A collision sensor has to be joined to a robot's ISO 9409-1-40-4-M6 tool flange, and the two don't fit each other. The flange ends in a 50 mm spigot that stands 6 mm proud of a 72 mm shoulder. In its end face are four M6 threads on a 40 mm circle and, at 0°, a 6 mm dowel hole 20 mm from the axis; the threads are at 45° to it. The sensor is 68 mm across, with a 15.8 mm boss 3 mm high, four M4 screws on a 58 mm circle starting at -20°, and a 4 mm dowel 29 mm out at 10°. The joint carries 6 kg and up to 33 N m of twist, and the torch must return to its place after a change of sensor. 300 a year.

Both neighbours are round and centred, so this is a turned disc in 6061-T6, 78 mm across, drilled and tapped on the mill afterwards.

A 50 mm recess, 5.5 mm deep, fits over the flange's spigot. The spigot is 6 mm high, so the disc seats on its end face and the rim stays 0.5 mm off the shoulder. Between flange and sensor 13 mm of metal remain. The M6 heads are sunk 7 mm from below, which lets the sensor lie flat and leaves 6 mm under each head.

The sensor's M4 threads are 11 mm deep, on their own wider circle. The nearest screw pocket is 25° away, with about 6 mm of metal between. A 15.83 mm bore, +0.02/0, takes the sensor's boss, with 0.03 to 0.05 mm of play.

Dowels on both faces bring the torch back to the same angle. Each stands beside a close fit, the flange's spigot or the sensor's boss, so its hole is held within 0.025 mm, and it is a diamond pin, which bears only across the radius. A round one would fight the spigot or the boss.

The sensor's dowel can't do this without the close bore. A plain 16 mm bore leaves 0.2 mm of play round the boss: the sensor can swing 0.1/29 rad, or 0.2°, either way about its dowel, and the torch, 105 mm off the axis, comes back up to 0.4 mm to either side. With the bore at 15.83 mm the play is 0.05 mm at most, which lets the sensor swing 0.05° and moves the torch 0.1 mm.

The model, in FreeCAD:

```python
"""Sensor adapter."""

import math
import FreeCAD as App
import Part
from FreeCAD import Vector

PITCH = {3: 0.5, 4: 0.7, 5: 0.8, 6: 1, 8: 1.25, 10: 1.5, 12: 1.75, 16: 2, 32: 1.5, 36: 1.5}  # M32 and M36 are the fine threads of glands
CLEAR = {3: 3.4, 4: 4.5, 5: 5.5, 6: 6.6, 8: 9, 10: 11, 12: 13.5, 16: 18}


def polar(r, angle):
    return r * math.cos(math.radians(angle)), r * math.sin(math.radians(angle))


def ring(d, count, start=0):
    """A bolt circle."""
    return [polar(d / 2, start + 360 * k / count) for k in range(count)]


# Pins are (d, length, points): in H7 holes, half its length in each piece
FLANGE_HOLES = ring(40, 4, 45)
SPIGOT_D = 50
TOOL_PIN = (6, 12, [(20, 0)])
ADAPTER_D, ADAPTER_T, ADAPTER_RIM = 78, 13, 18.5
SENSOR_SCREWS = ring(58, 4, -20)
SENSOR_PIN = (4, 8, [polar(29, 10)])  # both pins are diamond pins, pressed in here so that they bear across the radius
SENSOR_BORE = 15.83  # +0.02/0, close round the sensor's 15.8 boss
CHAMFER = 1


def rods(d, start, end, points):
    """Round rods along Z, from one level to another."""
    return [Part.makeCylinder(d / 2, abs(end - start), Vector(x, y, min(start, end))) for x, y in points]


def tapped(depth, m, points):
    """Threaded holes up from the bottom face, with the tap drill running on beyond the thread."""
    return rods(m, 0, depth, points) + rods(m - PITCH[m], 0, depth + 2 * PITCH[m], points)


def doweled(level, way, pin):
    """The hole that a dowel is pressed home in; way is 1 for up and -1 for down."""
    d, length, points = pin
    floor = level + way * length / 2
    return rods(d, level, floor, points) + rods(d - 0.2, level, floor + way * 0.5, points)


# The turned profile (radius, level), with its square outside corners chamfered
outer, spigot, bore = ADAPTER_D / 2, SPIGOT_D / 2, SENSOR_BORE / 2
ADAPTER_PROFILE = [
    (outer - CHAMFER, 0),
    (outer, CHAMFER),
    (outer, ADAPTER_RIM - CHAMFER),
    (outer - CHAMFER, ADAPTER_RIM),
    (spigot + CHAMFER, ADAPTER_RIM),
    (spigot, ADAPTER_RIM - CHAMFER),
    (spigot, ADAPTER_T),
    (bore + CHAMFER, ADAPTER_T),
    (bore, ADAPTER_T - CHAMFER),
    (bore, CHAMFER),
    (bore + CHAMFER, 0),
]
points = [Vector(r, 0, z) for r, z in ADAPTER_PROFILE]
profile = Part.Face(Part.makePolygon(points + points[:1]))
adapter = profile.revolve(Vector(0, 0, 0), Vector(0, 0, 1), 360)

holes = rods(11, 0, 7, FLANGE_HOLES)  # screw pockets
holes += rods(CLEAR[6], 0, ADAPTER_T, FLANGE_HOLES)  # flange screws
holes += tapped(11, 4, SENSOR_SCREWS)  # sensor screws
holes += doweled(0, 1, SENSOR_PIN)  # dowel holes
holes += doweled(ADAPTER_T, -1, TOOL_PIN)
for hole in holes:
    adapter = adapter.cut(hole)

result = adapter
Part.show(result)
```
